- Joins a rigid caster to the pipe frame of a swinging seat, one on each side. The left and right places mirror each other.
- Datum for the right side: the caster's centre, x forward, y toward the frame's middle.
- The caster's top plate is 100 x 85 mm and 2.5 mm thick, turned 19.7° so that its axle points at the seat's pivot. Its M8 holes are at (14.8, 47.8), (41.7, -27.6) and the two points opposite.
- A 50 mm cross pipe runs above along y, with M6 bolts at y = 85 and 145 through saddles 44 mm wide.
- A pipe fitting sits directly over the caster, level with the saddles' lower faces, so nothing may stand up there.
- Worst load: 1.2 kN on one wheel, when a rider climbs in.
- Two a year.

The caster can't be bolted through, since the fitting above leaves no room for nuts. The pad therefore carries M8 threads itself. At 10 mm thick it takes a 12 mm screw, of which 9.5 mm enters, and nothing shows on top.

Bending asks for the same thickness. If the fitting gives no support, 1.2 kN acts 85 mm from the nearer bolt and makes 102 N m. Across the 6.6 mm hole in the 44 mm wide arm that is 164 MPa. An 8 mm plate would reach about 256 MPa, above the yield of S235.

The outline is the caster's own plate, turned by 19.7°, with a round-ended arm as wide as the saddles and 5 mm fillets where they meet. It is laser-cut, then drilled and tapped in a jig. The threads go right through, so the same piece turned over fits the other side. Black paint, with the threads plugged, protects it.

The part in build123d (millimetres):

```python
"""Caster pad. The right pad."""

import math
from build123d import *

SIDES = (-1, 1)  # right, left
CLEAR = {3: 3.4, 4: 4.5, 5: 5.5, 6: 6.6, 8: 9}
CASTER_PLATE = (100, 85)
CASTER_HOLES = (80, 60)
PLATE_T, CASTER_PAD_R = 10, 12  # the pads between the casters and the frame
CASTER_Y = 270
CASTER_X = -755
CASTER_TOE = math.degrees(math.atan2(CASTER_Y, -CASTER_X))  # each axle points at the pivot
SADDLE_W = 44
CASTER_BOLTS = (125, 185)
CASTER_SCREWS = [Vector(a * CASTER_HOLES[1] / 2, b * CASTER_HOLES[0] / 2) for a in SIDES for b in SIDES]
PAD_TAPS = [tuple(p.rotate(Axis.Z, CASTER_TOE))[:2] for p in CASTER_SCREWS]
PAD_BOLTS = [(0, CASTER_Y - y) for y in CASTER_BOLTS]


def caster_pad_sketch():
    with BuildSketch(mode=Mode.PRIVATE) as outline:
        RectangleRounded(CASTER_PLATE[1], CASTER_PLATE[0], CASTER_PAD_R, rotation=CASTER_TOE)
        SlotCenterPoint((0, PAD_BOLTS[0][1] / 2), PAD_BOLTS[0], SADDLE_W)
        fillet([v for v in outline.vertices() if abs(abs(v.X) - SADDLE_W / 2) < 0.01 and v.Y < PAD_BOLTS[1][1]], 5)
    return outline.sketch


with BuildPart() as part:
    extrude(caster_pad_sketch(), amount=PLATE_T)
    with Locations(*PAD_BOLTS):
        Hole(CLEAR[6] / 2)
    with Locations(*PAD_TAPS):
        Hole(8 / 2)

result = part.part
```
